The oil gauge on a sealed tank needs a base that holds its translucent dome and guides its float. Take the top of the steel boss as zero.

The boss is 48 mm across and has an M30 x 2 thread going down, with a recess in its mouth, 37.5 wide and 2 deep, for a flat seal 2.5 thick. The dome is 32 outside and has an M27 x 1 thread, 10 deep; it is glued on. Its ceiling is 52 above zero. A 4 mm rod runs up the middle, with a float below and a marker, 22 across and 14 high, in the dome. The marker must be able to drop 20 from the ceiling and then rest. Oil has to reach the dome. Pressure is up to 0.3 bar, outdoors; 500 a year.

It is one turned piece with a thread at each end and a hexagon between. I start from 41 mm hexagon bar: the flats reach past the 37.5 recess, so the hexagon lands on the boss's rim and the seal can't be squeezed below 2. The hexagon is 10 high, enough for a spanner, and also carries the dome's rim.

The lower spigot is M30 x 2, 14 long. The upper one is M27 x 1 and 8 long, so its top stands at 18. The marker's underside starts at 52 - 14 = 38, and 20 lower it rests on the spigot.

The rod slides in a 4.3 bore through the full 32 mm of the body. That length keeps it upright, while 0.3 of play keeps a light float from sticking. Two 4 mm holes beside it let oil into the dome. Free-cutting brass gives a clean bore that doesn't rust, and paint covers the outside.

The part in build123d (millimetres):

```python
"""Gauge body."""

from math import copysign
from build123d import *

GAUGE_M = 30
GAUGE_FLATS = 41
GAUGE_HEX_H = 10
GAUGE_SPIGOT_H = 8
GAUGE_BORE = 4.3
GAUGE_PORT_D = 4
GAUGE_PORT_R = 8
DOME_M = 27
GAUGE_TOP = GAUGE_HEX_H + GAUGE_SPIGOT_H
SPIGOT_L = 14
PITCH = {6: 1, 8: 1.25, 10: 1.5, 12: 1.75, 16: 2, 24: 2, 27: 1, 30: 2, 42: 3, 48: 2}  # fine from M24 up


def outline(points, plane=Plane.XZ):
    """A closed sketch through (u, v) points; a third number rounds that corner."""
    with BuildSketch(plane) as sketch:
        with BuildLine():
            Polyline([point[:2] for point in points], close=True)
        make_face()
        for u, v, radius in (point for point in points if len(point) == 3):
            fillet(sketch.vertices().sort_by_distance((u, v, 0))[0], radius)
    return sketch.sketch


def relief(size):
    """Diameter and width of the groove that a male thread runs out into."""
    return size - 1.5 * PITCH[size], PITCH[size] + 1


def threaded_end(size, shoulder, tip):
    """The outline of a male thread, from the relief at its shoulder to the chamfer at its tip."""
    (neck, width), r, way = relief(size), size / 2, copysign(1, tip - shoulder)
    return [(neck / 2, shoulder), (neck / 2, shoulder + way * width), (r, shoulder + way * width), (r, tip - way * (r - neck / 2)), (neck / 2, tip)]


def hexagon(flats, height):
    """A hexagon on z = 0 with its corners chamfered."""
    corner, lead = 0.6 * flats, 0.06 * flats
    with BuildPart() as part:
        with BuildSketch():
            RegularPolygon(flats / 2, 6, major_radius=False)
        extrude(amount=height)
        land = 0.49 * flats
        lead = min(lead, height / 4)
        revolve(outline([(0, 0), (land, 0), (corner, lead), (corner, height - lead), (land, height), (0, height)]), Axis.Z, mode=Mode.INTERSECT)
    return part.part


with BuildPart() as part:
    revolve(outline([(0, 0), *threaded_end(GAUGE_M, 0, -SPIGOT_L), (0, -SPIGOT_L)]), Axis.Z)
    add(hexagon(GAUGE_FLATS, GAUGE_HEX_H))
    revolve(outline([(0, GAUGE_HEX_H), *threaded_end(DOME_M, GAUGE_HEX_H, GAUGE_TOP), (0, GAUGE_TOP)]), Axis.Z)
    Hole(GAUGE_BORE / 2)
    with PolarLocations(GAUGE_PORT_R, 2, 90):
        Hole(GAUGE_PORT_D / 2)  # these let oil into the dome

result = part.part
```
